The neutral of a busway plug-in unit runs unswitched behind its breaker. This last length joins the neutral bar to the cable lug.

Distances are along the duct from the bar's first bolt; the bar and the mount both carry this part in the plane of the bar's upper face.
- Neutral bar: 25 mm wide, ending at 27 mm, with captive M6 nuts at 0 and 16 mm.
- Insulating mount: at 81 mm, with a pilot hole for a 4.2 mm tapping screw.
- Lug: 22 mm round, standing on top at 105 mm. An M6 bolt enters it from below, between two blind 4.1 mm holes 7.5 mm to either side along the duct. It must not turn while its cable screw is tightened.
- A welded steel crosspiece spans the box from 32 to 69 mm, 31 mm above the seats. The bar is already in place when this part is fitted.
- Current: 150 A continuous.
- Needed: 1,500 a year.

A welded crosspiece stands over the neutral's path, so a bar long enough to reach the lug could not be lowered in from the front. A separate straight link slides under it and bolts to the bar.

Both its supports lie in one plane, so it needs no bend: it is 130 mm sawn from 25 × 5 mm copper flat bar, drilled and silver plated. No blank has to be cut from sheet.

At an M6 hole (25 − 6.6) × 5 = 92 mm² remains, which gives 1.6 A/mm² at 150 A. It laps the bar by 37 mm under two screws.

At the lug, one 6.6 mm hole takes the bolt from below. A single bolt would let the lug spin under the cable screw, so two 3.98 mm holes beside it grip 4 mm pegs that stand up into the lug. A 4.5 mm hole fixes the link to its mount, 24 mm from the lug, close to where the cable is handled.

The part in FreeCAD (millimetres):

```python
"""Neutral link. x runs along the duct from the unit's line end, so the bar's first bolt is at x = 282; z = 0 is the plane of the seats."""

import FreeCAD as App
import Part
from FreeCAD import Vector

PRESS = 0.02
NEUTRAL_W = 25
LINK_T = 5
NEUTRAL_LUG_X = 387
LUG_PEGS = (-7.5, 7.5)  # they keep the neutral lug from turning
LAP_XS = (282, 298)
LINK_XS = (272, 402)
MOUNT_X = 363


def holes(xs, d):
    """Cutters through the link, on its centre line."""
    return [Part.makeCylinder(d / 2, LINK_T + 2, Vector(x, 0, -1)) for x in xs]


link = Part.makeBox(
    LINK_XS[1] - LINK_XS[0], NEUTRAL_W, LINK_T, Vector(LINK_XS[0], -NEUTRAL_W / 2, 0)
)
link = link.cut(holes((*LAP_XS, NEUTRAL_LUG_X), 6.6))
link = link.cut(holes([MOUNT_X], 4.5))
link = link.cut(holes([NEUTRAL_LUG_X + x for x in LUG_PEGS], 4 - PRESS))

result = link
Part.show(result)
```
